A lug on a robot's cast-iron arm has a round seat for a service jack. The jack is used only when the arm's balancer is fitted or removed. Between those times the seat fills with swarf and rusts, so it needs closing.

1. The seat is a machined bore of Ø70 with a flat floor. The lug's face slopes, so the bore is about 5 mm deep at one side and 25 mm at the other.
2. A Ø10 hole through the floor lets a fitter drive the closure out from behind.
3. The closure must hold against vibration and swinging in all directions, from 5 to 45 °C.
4. Up to 10 mm may stand out at the low side.
5. 300 are needed each year.

A plain disc does this job without screws. I turn it from aluminium bar, 70.09 mm across, so it presses into the bore with 0.09 mm of interference.

Aluminium shrinks more than iron in the cold. From 20 down to 5 °C the fit loses 70 × 12 × 10⁻⁶ × 15 = 0.013 mm, so it stays tight.

The disc is 11 mm thick, so it can take the blows of a drift from behind. Resting on the floor, it stands about 6 mm out at the bore's low side, within the allowed 10, and lies below the rim at the high side. Both edges have a 0.5 mm chamfer that starts it in the bore. The face is painted.

CAD program (FreeCAD, mm):

```python
"""Jack plug. Its axis is z: it rests on the bore's floor at z = 210, and its outer face is at z = 221."""

import FreeCAD as App
import Part
from FreeCAD import Vector

EDGE = 0.5
JACK_BORE = 70
JACK_TOP = 222

part = Part.makeCylinder((JACK_BORE + 0.09) / 2, 11, Vector(0, 0, JACK_TOP - 12))
rims = [e for e in part.Edges if isinstance(e.Curve, Part.Circle)]

result = part.makeChamfer(EDGE, rims)
Part.show(result)
```
